An idler gear in the side of a robot's wrist needs a fixed pin to turn on. The pin stands on the flat floor of the gear room, in a Ø16 hole 4 mm deep, with an M5 thread 34 mm to each side. It carries a 15 x 28 x 7 mm bearing whose inner ring lies from 9.5 to 16.5 mm above the floor and has to be clamped.

Room is tight: neighbouring flanges come within 22 mm of the centre on the two sides without threads, the room's walls are 44 mm away on the other two, and a cover lies 28 mm up. The gear itself, Ø56 over its teeth, starts 7 mm above the floor. The gear pushes sideways with 990 N at peak, in either direction. 400 a year, running in grease.

Strength hardly matters: 990 N acts 8 mm above the flange, and 7.9 N m on the Ø19 root makes 12 MPa. What counts is that the pin stands square and fits its gap.

Pin, flange and spigot are turned in one piece from 42CrMo4, 19.5 mm long. The spigot just fits the Ø16 hole and sets the gear's centre. A 5 mm flange, Ø80, spreads the load on the floor and takes two M5 screws. Two flats bring it down to 40 mm, which leaves 2 mm to each neighbour. They are milled while the pin is screwed down through its own holes, so they line up with them.

The Ø15 seat ends 0.5 mm below the bearing's top. A washer under an M6 end screw therefore clamps the inner ring against the Ø19 shoulder, not the pin.

The part in CadQuery (millimetres):

```python
"""Idler pin. z is its axis; the gear room's floor lies at z = -66, and the pin rises from it toward -z."""

import math
import cadquery as cq

PLAY = 0.04  # half of it comes off the spigot's diameter, for h7 in H7
LEAD_IN = 0.5
DRILL_POINT = 140

# ISO 4762 cap screws, ISO 273 medium holes
M5_CLEAR = 5.5
M6_PITCH, M6_CORE = 1, 5

GEAR_FLOOR = 66
CARTRIDGE_FLANGE_H = 5
IDLER_SPIGOT = (16, 4)
IDLER_POINTS = [(0, -34), (0, 34)]

SMALL_BEARING = (15, 28, 7)
WASHER_6 = (6.4, 18, 1.6)
SHIM_T = 1  # DIN 988; lies under each neighbouring gear, and so helps to set the idler's height

SPUR_SEAT = GEAR_FLOOR + CARTRIDGE_FLANGE_H
SPUR_HIGH = -SPUR_SEAT - SHIM_T
IDLER_HIGH = SPUR_HIGH - 1
IDLER_SEAT = IDLER_HIGH - 2.5
IDLER_FLANGE, IDLER_FLATS = 80, 40

PIN_END = IDLER_SEAT - SMALL_BEARING[2] + 0.5  # stops 0.5 short of the bearing's inner ring
SPIGOT_END = IDLER_SPIGOT[1] - 0.5 - GEAR_FLOOR

bearing_r = SMALL_BEARING[0] / 2
shoulder_r = 19 / 2
flange_r = IDLER_FLANGE / 2
spigot_r = (IDLER_SPIGOT[0] - PLAY / 2) / 2

# The half section, with a lead-in on each square outside corner
pin = (
    cq.Workplane("XZ")
    .polyline([
        (0, PIN_END),
        (bearing_r - LEAD_IN, PIN_END),
        (bearing_r, PIN_END + LEAD_IN),
        (bearing_r, IDLER_SEAT),
        (shoulder_r - LEAD_IN, IDLER_SEAT),
        (shoulder_r, IDLER_SEAT + LEAD_IN),
        (shoulder_r, -SPUR_SEAT),
        (flange_r - LEAD_IN, -SPUR_SEAT),
        (flange_r, -SPUR_SEAT + LEAD_IN),
        (flange_r, -GEAR_FLOOR - LEAD_IN),
        (flange_r - LEAD_IN, -GEAR_FLOOR),
        (spigot_r, -GEAR_FLOOR),
        (spigot_r, SPIGOT_END - LEAD_IN),
        (spigot_r - LEAD_IN, SPIGOT_END),
        (0, SPIGOT_END),
    ])
    .close()
    .revolve(360, (0, 0), (0, 1))
)

# Two flats and the screw holes, of a flange on the gear room's floor
pin = pin.intersect(cq.Workplane("XY").box(IDLER_FLATS, IDLER_FLANGE + 6, 200))
pin = (
    pin.copyWorkplane(cq.Workplane("XY", origin=(0, 0, -GEAR_FLOOR)))
    .pushPoints(IDLER_POINTS)
    .hole(M5_CLEAR)
)

# End thread, for the M6 x 12 screw that clamps the bearing's inner ring on the end of the pin
thread_depth = math.ceil(12 - (WASHER_6[2] + 0.5) + 1.5 * M6_PITCH)
drilled = thread_depth + 2 * M6_PITCH
point = M6_CORE / 2 / math.tan(math.radians(DRILL_POINT / 2))
end_thread = (
    cq.Workplane("XZ", origin=(0, 0, PIN_END))
    .polyline([
        (0, 0),
        (6 / 2, 0),
        (6 / 2, thread_depth),
        (M6_CORE / 2, thread_depth),
        (M6_CORE / 2, drilled),
        (0, drilled + point),
    ])
    .close()
    .revolve(360, (0, 0), (0, 1))
)

result = pin.cut(end_thread)
```
